Pilots set the angle of a small nose camera by hand and expect it to stay there. This piece sits between the camera's right side and a metal support, 1.9 mm apart, and supplies the friction.

Datum: the tilt axis, with y to the rear and z up, mm. The support has a 1.3 thick web with a window whose corners are (-3.5, 4.2), (4.8, 2.8), (-1.3, -7) and (-3.8, -3), radius 1.1. An M2 x 6 screw with a 5 mm washer comes through it on the axis into the camera, whose thread is 4 deep. The piece must not turn in the support. Stay within y -7 to 12 and z -10 to 9. The camera weighs 8.7 g, with its centre less than 10 mm from the axis; allow 10 g of shaking. Ten thousand a year.

The friction has to beat 8.7 g x 10 g x 10 mm, about 9 N mm. A soft part squeezed by the screw keeps its preload where a hard one would loosen, so I mould it in polyurethane.

It is a flat plate, 1.9 mm thick and about 18 x 17 mm, with a 1.3 mm key that fills the window and ends flush with the web. The key is 0.05 mm oversize all round, so it presses in and stays during assembly, and a 0.3 mm chamfer starts it. Its shape is not round, so turning the camera cannot turn the spacer.

The washer then bears on the key and squeezes 3.2 mm of soft material against the camera. With the 0.3 mm washer, an M2 x 6 screw reaches 2.5 mm into the camera's thread. The hole is 2.2 mm.

The model, in CadQuery:

```python
"""Right spacer. Here x is the brief's y (to the rear) and y its z (up); z runs along the tilt axis from the support's inner face, with the key toward -z."""

import cadquery as cq

M2_CLEAR = 2.2
SIDE = 17.4
CAMERA_W = 19
CHEEK_T, CHEEK_WEB = 6, 1.3
CHEEK_WINDOW, CHEEK_WINDOW_R = [(-3.5, 4.2), (4.8, 2.8), (-1.3, -7), (-3.8, -3)], 1.1
SPACER_T, KEY_GRIP, KEY_LEAD = SIDE - CHEEK_T - CAMERA_W / 2, 0.05, 0.3
SPACER_OUTLINE = [(-6.5, -9), (5, -9), (11.4, -2.5), (11.4, 3), (5, 8), (-6.5, 6.5)]


def make_right_spacer():
    """It lies on the inner face of the cheek, the metal support, with its key squeezed into the window."""
    spacer = cq.Workplane("XY").polyline(SPACER_OUTLINE).close().extrude(SPACER_T).edges("|Z").fillet(2)
    key = (
        cq.Workplane("XY")
        .polyline(CHEEK_WINDOW)
        .close()
        .offset2D(KEY_GRIP, "intersection")
        .extrude(-CHEEK_WEB)
        .edges("|Z")
        .fillet(CHEEK_WINDOW_R + KEY_GRIP)
        .faces("<Z")
        .edges()
        .chamfer(KEY_LEAD)
    )
    return spacer.union(key).faces(">Z").workplane(origin=(0, 0, 0)).hole(M2_CLEAR)


result = make_right_spacer()
```
